In a robot's forearm joint, a bought reducer sits in the mouth of an aluminium drum. We need a ring that clamps it there and keeps dust from its seal. One per robot, 400 a year.

Measure along the joint's axis from the rear face of the reducer's flange:
- Flange: 175 mm diameter, 0 to 14, twelve clearance holes for M6 on radius 79, first at 15°. Matching threads are in the drum.
- Drum: front face at 6, 192 mm outside.
- Reducer's body: 140 mm diameter, ends at 23.
- The turning part in front has a 132 mm skirt from 24 to 31, then a 188 mm flange whose back is at 31. It must never touch.
- A zero pointer needs two M5 threads, 12 apart across the axis, at 22, on a flat 94 mm from the axis at 90°, midway between two screws.

The joint carries 460 N m of tilt and 402 N m of torque. Indoor dust.

All the surfaces are round and concentric, so I turn the ring from 6061-T6 and then drill it.

It must press on the reducer's flange and on nothing else. A recess fits over the flange with 0.15 mm of play, and the rim stops 0.3 mm short of the drum, so the whole screw force goes into the flange. Tilt adds 2 × 460 / (12 × 0.079) = 970 N to the worst M6, which is small beside its preload.

The screw heads sit on washers in recesses 8 mm deep, which leaves 8 mm of aluminium under them and keeps the front clear for the turning flange.

Dust meets a labyrinth. The front lip surrounds the 132 mm skirt with a gap of 0.5 mm, and the ring's face stands 1 mm behind the turning flange. Nothing rubs, and the reducer's own seal lies behind two corners. The outside matches the drum at 192 mm; a milled flat takes the pointer.

The model, in FreeCAD:

```python
"""Seal ring. It clamps the flange of the reducer in J4, the forearm joint, and makes a labyrinth with the turning part in front of the reducer's own seal.
z runs forward along the joint's axis; the rear face of the reducer's flange lies at z = 180."""

import math
import FreeCAD as App
import Part
from FreeCAD import Vector

X, Y, Z = Vector(1, 0, 0), Vector(0, 1, 0), Vector(0, 0, 1)
ORIGIN = Vector(0, 0, 0)
WIDE_FIT = 0.15
LEAD_IN = 0.8
PITCH = {3: 0.5, 4: 0.7, 5: 0.8, 6: 1, 8: 1.25, 10: 1.5, 12: 1.75, 16: 2}
CLEAR = {3: 3.4, 4: 4.5, 5: 5.5, 6: 6.6, 8: 9, 10: 11, 12: 13.5, 16: 17.5}
DRILL_POINT = 140


def polar(r, angle):
    return r * math.cos(math.radians(angle)), r * math.sin(math.radians(angle))


def spaced(count, start=0):
    return [start + 360 * k / count for k in range(count)]


def chamfered(points):
    """The points with each (u, v, -size) replaced by the two ends of its chamfer."""
    out = []
    for before, p, after in zip(points[-1:] + points[:-1], points, points[1:] + points[:1]):
        cut = len(p) > 2 and p[2] < 0
        out += [tuple(c - p[2] * (n - c) / math.dist(p[:2], q[:2]) for c, n in zip(p[:2], q)) for q in (before, after)] if cut else [p]
    return out


def turned(profile):
    """Revolves a half section of (radius, height) about z."""
    points = [Vector(r, 0, z) for r, z in chamfered(profile)]
    return Part.Face(Part.makePolygon(points + points[:1])).revolve(ORIGIN, Z, 360)


def drill_tip(d, depth):
    """How deep the drill's point reaches."""
    return depth + d / 2 / math.tan(math.radians(DRILL_POINT / 2))


# strain wave reducer, hollow unit size 40 with piloted output
J4_GEAR = {
    "body": 140,
    "flange": (175, 14, 158, 6),  # diameter, thickness, screw circle, screw
    "face": 30,
}
TWELVE = spaced(12, 15)
PILOT = 6
WASHER = (6.4, 12, 1.6)
J4_SEAT = 180
DRUM_FRONT = 186
DRUM_R = 96
J4_OUT = J4_SEAT + J4_GEAR["face"]
RING_FRONT, RING_SINK, SKIRT_R = 210, 8, 66
RING_SEAT, RING_BORE, RING_RECESS = J4_SEAT + J4_GEAR["flange"][1], J4_GEAR["body"] + 1, J4_GEAR["flange"][0] + WIDE_FIT
SEAL_RING = [(RING_BORE / 2, RING_SEAT, -0.5), (RING_RECESS / 2, RING_SEAT), (RING_RECESS / 2, DRUM_FRONT + 0.3, -LEAD_IN), (DRUM_R, DRUM_FRONT + 0.3, -1), (DRUM_R, RING_FRONT, -1),
             (SKIRT_R + 0.5, RING_FRONT, -LEAD_IN), (SKIRT_R + 0.5, J4_OUT - PILOT), (RING_BORE / 2, J4_OUT - PILOT)]
POINTER_AT = Vector(0, DRUM_R - 2, RING_FRONT - 8)
POINTER_SCREWS = (-6, 6)

ring = turned(SEAL_RING)

# pointer seat
width, height, rise = 52, 44, 3
seat = Part.makeBox(width, rise, height, POINTER_AT - Z * 4 - Vector(width / 2, 0, height / 2))
ring = ring.cut(seat).removeSplitter()

# screws, with their counterbores
r, sink_r = CLEAR[6] / 2, (WASHER[1] + 1.5) / 2
depth = RING_FRONT - RING_SEAT + 1
screw = turned([(0, 0.5), (sink_r, 0.5), (sink_r, -RING_SINK), (r, -RING_SINK), (r, -depth), (0, -drill_tip(2 * r, depth))])
holes = [screw.translated(Vector(*polar(J4_GEAR["flange"][2] / 2, a), RING_FRONT)) for a in TWELVE]

# pointer screws: threads, with the pilot drill going deeper
size, depth = 5, 12
drill = round(size - PITCH[size] + 0.01, 1)
drilled = depth + 2.5 * PITCH[size]
thread = turned([(0, 0.5), (size / 2, 0.5), (size / 2, -depth), (drill / 2, -depth), (drill / 2, -drilled), (0, -drill_tip(drill, drilled))])
for x in POINTER_SCREWS:
    place = App.Placement(POINTER_AT + X * x, App.Rotation(Z, Y))
    holes.append(thread.transformed(place.toMatrix()))

result = ring.cut(holes).removeSplitter()
Part.show(result)
```
